The knee of a breaker's toggle turns on this pin, and two tension springs pull on it. All positions are measured along the pin from the mid-plane, the same on both sides:

- a steel plate from 0 to 1 mm, whose edge, 2 mm from the pin's axis, stops the pin as the breaker closes;
- inner links from 1.15 to 2.65 mm, pushing down with up to about 350 N each;
- spring hooks of 2.1 mm wire at 9.4 mm, pulling up with 146 N each while the breaker is on and 204 N each as it is switched off, which must not wander;
- outer links from 11.3 to 12.8 mm, pushing up with about 150 N each;
- moving steel legs at 15.3 mm, which nothing may touch.

The links' holes are 4.1 to 4.15 mm. The pin is put in from one side after the links are in place, and must then stay in. Hooks and links rub on it for 8,000 operations. 60,000 are needed a year.

Bending decides the diameter. The springs pull hardest as the breaker is switched off. At the inner link the moment is then 204 x 7.5 + 150 x 10.15 = 3,050 N mm, which gives about 485 MPa in a 4 mm pin. That and the rubbing hooks call for a hardened pin, so it is cold headed from 23MnB4 bolt steel, grooved and hardened.

A hardened end can't be riveted over. One end therefore has a head, 6 mm across and 1.2 mm thick, and the other a 3.2 mm groove for an E-clip just outside the outer link. The ends lie at 14.0 and 14.2 mm, so at least 1.1 mm remains to the moving legs.

Two shallow grooves, 1.9 mm wide and 3.5 mm in diameter, keep the hooks at 9.4 mm. They lie outside the highly bent middle: at their inner edge the moment is only about a quarter of the maximum.

The model, in CadQuery:

```python
"""Knee pin."""

import cadquery as cq

SIDES = (-1, 1)
PIN_D = 4
PIN_CLIP = (3.2, 7, 0.6)
LINK_T = 1.5
LOWER_X = 11.3
SPRING_X = 9.4

TOGGLE_GRIP = LOWER_X + LINK_T

# a headed pin that clasps from -grip to grip, and the groove (diameter, from, to) for its E-clip
back, end, (groove, _, clip) = -TOGGLE_GRIP - 1.2, TOGGLE_GRIP + 1.4, PIN_CLIP
CLIP_GROOVE = (groove, TOGGLE_GRIP, TOGGLE_GRIP + clip + 0.05)
HOOK_GROOVES = [(3.5, s * SPRING_X - 0.95, s * SPRING_X + 0.95) for s in SIDES]  # for the main springs

result = (
    cq.Workplane("XY", origin=(0, 0, back))
    .circle(3)
    .extrude(-TOGGLE_GRIP - back)
    .faces(">Z")
    .workplane()
    .circle(PIN_D / 2)
    .extrude(end + TOGGLE_GRIP)
    .faces("<Z")
    .edges()
    .fillet(0.3)
    .faces(">Z")
    .edges()
    .fillet(0.2)
)

for d, z0, z1 in (CLIP_GROOVE, *HOOK_GROOVES):
    ring = cq.Workplane("XY", origin=(0, 0, z0)).circle(PIN_D).circle(d / 2).extrude(z1 - z0)
    result = result.cut(ring)
```
